Three long shafts carry torque through a painting robot's forearm, from gearheads in the elbow to gears behind the wrist. This part is the plain middle of each. It joins two turned steel ends, whose shoulders stand 506.5 mm apart and whose spigots, 20 and 15 mm long, are turned to suit it.

Each shaft passes up to 40 N m at peak and turns at up to about 270 rpm when its axis moves alone. It should twist little, as its twist shows at the tool, divided by three. Hoses pass beside it, so it may be at most 30 mm across. The forearm is open to the booth's air. With three to a robot, 900 are needed a year.

Stiffness against twist matters more than strength, so the metal belongs far from the axis. A precision steel tube of 25.4 mm with a 1.6 mm wall does this within the 30 mm allowed. A solid bar of the same weight would be 12.3 mm thick and twist 7.5 times as much.

At 40 N m the shear stress is 40,000 / 1,340 = 30 MPa, low for S355. The tube winds up by 0.85°, which is 0.28° at the tool's axis. That appears only at peak torque.

S355 also welds readily to the rear end, which is of S355 too. The front end is of 16MnCr5 with a case-hardened spline, and takes more care: its spigot and shoulder must be kept from carburizing, and are warmed to about 150 °C before welding, or the seam may crack. The ends' spigots enter the 22.2 mm bore with 0.1 mm of play and line up the joint before welding.

The only work on the tube is to saw it square to 506.5 mm. Blackening follows once the ends are on, so no coating gets into the weld.

The part in build123d (millimetres):

```python
"""Drive shaft."""

from typing import NamedTuple
from build123d import *

class Turned(NamedTuple):
    """A turned piece along z: where it starts, and its steps (diameter, up to z) outside and inside."""
    start: float
    outside: list
    inside: list = ()


FOREARM_LENGTH = 950
ELBOW_FRONT = 120
SPLINE_MODULE = 0.6
PINION_SPLINE = 22
RUN_OUT = 7
GEARHEAD_COLLAR = 15
STUB_D = 14
SHAFT_D = 25.4
SHAFT_WALL = 1.6
SHAFT_FLOAT = 0.5
PINION_TAIL = -211


def spline_sizes(teeth):
    """The diameters of a spline: the shaft's tips, the neck into which the hob runs out, and the hub's bore."""
    return tuple(round(SPLINE_MODULE * (teeth + modules) + gap, 1) for modules, gap in ((2, 0), (-2.5, -0.2), (-2, 0.2)))


def make_tube(d, wall, length):
    with BuildPart() as part:
        with BuildSketch():
            Circle(d / 2)
            Circle(d / 2 - wall, mode=Mode.SUBTRACT)
        extrude(amount=length)
    return part.part


SHAFT_SPIGOT = (SHAFT_D - 2 * SHAFT_WALL - 0.1, 20)
SHAFT_END = Turned(-40, [(36, 0), SHAFT_SPIGOT], [(STUB_D, -6), (STUB_D + 1, SHAFT_SPIGOT[1])])
FUNNEL, SLEEVE_SPLINE_END = (18, 5), -25
SPLINE_SLEEVE = Turned(-55, [(20, -8), (SHAFT_D - 0.4, 0), (SHAFT_SPIGOT[0], 15)], [(spline_sizes(PINION_SPLINE)[2], SLEEVE_SPLINE_END), (15.5, 15)])
SHAFT_START = ELBOW_FRONT + GEARHEAD_COLLAR + SHAFT_FLOAT - SHAFT_END.start
DRIVE_SHAFT = (SHAFT_D, SHAFT_WALL, FOREARM_LENGTH + PINION_TAIL - RUN_OUT + FUNNEL[1] + SPLINE_SLEEVE.start - SHAFT_START)

result = make_tube(*DRIVE_SHAFT)
```
